One small gear, used in three places in a toy's drives: on two motor shafts and on one upright shaft. That makes 300,000 a year.

Each shaft is 2.0 mm steel, knurled. The mating gear is nylon: module 0.5, 20°, 36 teeth, profile shift -0.35, 2.5 mm wide, at a centre distance of 11.6 mm.

On the motors, measured from the mounting face, a boss takes the first 1.6 mm, the mating teeth lie from 2.1 to 4.6 mm, and the shaft ends at 9 mm. On the upright shaft the gear lives between two fixed faces 5.4 mm apart, and the mating teeth lie from 1.7 to 4.2 mm above the lower one.

Motors run at 8,000 rpm with up to 1.6 mN m. The upright shaft is slow, and a slip clutch limits it to about 8.3 mN m. The ratio wanted is 3.6:1. Bench presses are available for fitting.

3.6:1 against 36 teeth means 10 teeth. A standard 10-tooth gear is badly undercut, so I shift the profile by +0.35, the opposite of the mating gear. The root circle grows to 4.1 mm, which leaves 1.07 mm of wall over the bore.

The bore is 1.96 mm for a 2 mm knurled shaft. The press fit carries the torque without glue or key, and a 0.2 mm lead-in at each end starts it straight.

The length is 5 mm. That covers the mating teeth in both positions, fits between the faces 5.4 mm apart, and gives the knurl twice the grip that a 2.5 mm gear would.

The upright shaft sets the load: 8.3 / 2.5 = 3.3 N at the pitch circle. On 2.5 mm of tooth with a form factor of 0.2 that is about 13 MPa, which acetal takes. Acetal also runs well on nylon. It is moulded with its teeth finished.

The model, in CadQuery:

```python
"""Pinion. Z = 0 is its end toward the motor, 2 mm from the mounting face; on the upright shaft it is the lower end, 0.2 mm above the lower fixed face."""

import math
import cadquery as cq

TIGHT = 0.04


def tan(degrees):
    return math.tan(math.radians(degrees))


def polar(r, degrees):
    return r * math.cos(math.radians(degrees)), r * math.sin(math.radians(degrees))


MODULE = 0.5
PRESSURE_ANGLE = 20
SHIFT = 0.35


def toothed(teeth, z0, z1, shift=0, backlash=0.05, module=MODULE):
    """Involute teeth about Z, the first of them on +X."""
    pitch = module * teeth / 2
    base = pitch * math.cos(math.radians(PRESSURE_ANGLE))
    tip = pitch + module * (1 + shift - 0.1 * (shift > 0))
    root = pitch - module * (1.25 - shift)

    def involute(r):
        a = math.acos(min(base / r, 1))
        return math.degrees(math.tan(a) - a)

    def half(r):
        thickness = module * (math.pi / 2 + 2 * shift * tan(PRESSURE_ANGLE)) - backlash
        return math.degrees(thickness / (2 * pitch)) + involute(pitch) - involute(r)

    def at(r, way, turn):
        return polar(r, 360 * turn / teeth + way * half(r))

    middle = (root + tip) / 2 if root >= base else base + (tip - base) * 0.35
    profile = cq.Workplane("XY", origin=(0, 0, z0)).moveTo(*at(root, -1, 0))
    for k in range(teeth):
        profile = (
            profile.threePointArc(at(middle, -1, k), at(tip, -1, k))
            .lineTo(*at(tip, 1, k))
            .threePointArc(at(middle, 1, k), at(root, 1, k))
        )
        if k < teeth - 1:
            profile = profile.lineTo(*at(root, -1, k + 1))
    return profile.close().extrude(z1 - z0)


def bore(d, z0, z1, lead=0.3):
    """A hole along Z with a lead-in at both ends."""
    return (
        cq.Workplane("XZ")
        .polyline([(0, z0), (d / 2 + lead, z0), (d / 2, z0 + lead), (d / 2, z1 - lead), (d / 2 + lead, z1), (0, z1)])
        .close()
        .revolve(360, (0, 0, 0), (0, 1, 0))
    )


PINION_T = 10
PINION_L = 5
MOTOR_SHAFT = 2

result = toothed(PINION_T, 0, PINION_L, SHIFT).cut(bore(MOTOR_SHAFT - TIGHT, 0, PINION_L, 0.2))
```
